A short mast carries about 10 kg of aerials and cameras on a small robot boat. Datum: its lower end, on the floor of a deck foot. The foot grips the lowest 75 mm and has one M6 cross bolt, fore and aft, at 63 mm. The head's cap rests on the mast's upper end at 776 mm, with a spigot 50 mm long inside. Foot and cap will be bored and turned to suit the mast. Four stays pull at 738 mm, each through a plate held by one M6 screw that reaches into the spigot. Seen from above, they lie 52 and 128 degrees aft of straight to port, and 56 and 124 degrees forward of it. Each is set to 300 N. A wave can push the head with 360 N at 966 mm. Cables run outside. Thirty a year, in salt spray.

I want the mast to stand even if a stay parts. Then 360 N acts 891 mm above the top of the foot and gives 321 N m. A 70 x 2 mm tube has a section modulus of about 7,060 mm³, so it sees 45 MPa, well below the 240 MPa at which 6061-T6 yields. With all stays set, the worst place is at their screws: 360 N acts 228 mm higher, 82 N m or about 12 MPa before allowing for the holes.

Standard tube sawn to 776 mm needs no other forming. Anodising keeps the salt off.

There are only six holes, each 6.6 mm. Two face fore and aft at 63 mm for the foot's bolt. Four lie at 738 mm in the directions of the stays, where the cap's spigot backs the wall and takes the screws' thread. With the cables outside, no large opening weakens the tube.

The model, in build123d:

```python
"""Mast."""

import math
from build123d import *

DECK_Z = 1550
MAST_D, MAST_WALL, MAST_TOP = 70, 2, 2336
FOOT_FLOOR = 10
FOOT_BOLT_Z = 73
MAST_Z = DECK_Z + FOOT_FLOOR
STAY_TURNS = (-56, -124, 52, 128)
TANG_Z = 2298
UP = (0, 0, 1)
CUT = Mode.SUBTRACT
CLEAR = {3: 3.4, 4: 4.5, 5: 5.5, 6: 6.6, 8: 9, 10: 11, 12: 13}


def sin(a):
    return math.sin(math.radians(a))


def cos(a):
    return math.cos(math.radians(a))


def at(point, z=UP, x=None):
    """A place whose z axis points along z."""
    return Location(Plane(origin=point, z_dir=z, x_dir=x))


def radial(turn, r, z):
    """A place on a cylinder about z, looking outward."""
    return at((r * cos(turn), r * sin(turn), z), (cos(turn), sin(turn), 0), UP)


def mast_holes():
    return [*(radial(turn, MAST_D / 2, FOOT_BOLT_Z - FOOT_FLOOR) for turn in (90, 270)), *(radial(turn, MAST_D / 2, TANG_Z - MAST_Z) for turn in STAY_TURNS)]


with BuildPart() as mast:
    with BuildSketch():
        Circle(MAST_D / 2)
        Circle(MAST_D / 2 - MAST_WALL, mode=CUT)
    extrude(amount=MAST_TOP - MAST_Z)
    with Locations(*mast_holes()):
        Hole(CLEAR[6] / 2, 2 * MAST_WALL)

result = mast.part
```
